Two side rails of a bench engraver must stay parallel at the rear, and this member ties them together. From its centre, the rails' inner faces lie at ±250 mm; each rail is 20 mm high and offers an M5 screw on the common axis, reaching 7.5 mm into the member. The rails end 10 mm behind that axis. A 2.5 mm foot plate lies across each rail end and the member's rear face, and its M5 x 8 screw enters the member at ±235 mm, on the axis height. The gantry's drive pulls up to 66 N along the rails and tries to rack the frame. Yearly need: 3,000, for indoor use.

The member's length sets the rail spacing, so it is sawn from extruded 6063-T6 with some spare and then milled to 500 mm with square ends.

A 20 x 20 mm section matches the rails' height and brings the rear face flush with their ends, so each foot plate lies flat on both. The section has a 4.2 mm core, tapped M5 for 12 mm at each end; the screws use 7.5 mm of that.

The slots face front and rear. The foot screws go into nuts in the rear slot, behind lips 1.8 mm thick, so those two joints need no drilled or tapped holes and can slide to meet the foot. With one screw in each end and one beside it, each corner is held in two directions against racking. The member is anodised black.

CAD program (build123d, mm):

```python
"""Rear member, drawn along y about its centre. The slots lie at top and bottom here; in the frame they face front and rear."""

from build123d import *

UP = (Align.CENTER, Align.CENTER, Align.MIN)
PROFILE = 20  # 20-series V-slot, slotted on two opposite faces
HALF = PROFILE / 2
SLOT_MOUTH, SLOT_THROAT, SLOT_LIP, SLOT_ROOM, SLOT_FLOOR = 9.2, 6.4, 1.8, 11.2, 4
SLOT_FLOOR_W = 6.2
PROFILE_WALL, PROFILE_VOID = 1.6, 10.8  # side chambers
CORE_D = 4.2
RAIL_X = 260
CORE_THREAD = 12
MEMBER_L = 2 * RAIL_X - PROFILE


def mirrored(edge):
    """A whole outline from its right half."""
    return edge + [(-x, y) for x, y in reversed(edge)]


def profile_section():
    slot = [(SLOT_FLOOR_W / 2, SLOT_FLOOR), (SLOT_ROOM / 2, SLOT_FLOOR + (SLOT_ROOM - SLOT_FLOOR_W) / 2), (SLOT_ROOM / 2, HALF - SLOT_LIP),
            (SLOT_THROAT / 2, HALF - SLOT_LIP), (SLOT_THROAT / 2, HALF - (SLOT_MOUTH - SLOT_THROAT) / 2), (SLOT_MOUTH / 2, HALF)]
    knee = PROFILE_VOID / 2 + 1.2
    chamber = [(PROFILE_VOID / 2 - knee + SLOT_FLOOR, SLOT_FLOOR), (PROFILE_VOID / 2, knee), (PROFILE_VOID / 2, HALF - PROFILE_WALL)]
    with BuildSketch() as section:
        RectangleRounded(PROFILE, PROFILE, 0.5)
        Circle(CORE_D / 2, mode=Mode.SUBTRACT)
        for turn in (0, 180):
            Polygon(*mirrored(slot), align=None, rotation=turn, mode=Mode.SUBTRACT)
            Polygon(*mirrored(chamber), align=None, rotation=turn + 90, mode=Mode.SUBTRACT)
    return section.sketch


length = MEMBER_L
thread = CORE_THREAD

with BuildPart() as bar:
    extrude(Plane.XZ * profile_section(), amount=length / 2, both=True)
    with Locations(Location((0, length / 2, 0), (90, 0, 0)), Location((0, -length / 2, 0), (-90, 0, 0))):
        Cylinder(5 / 2, thread, align=UP, mode=Mode.SUBTRACT)

result = bar.part
```
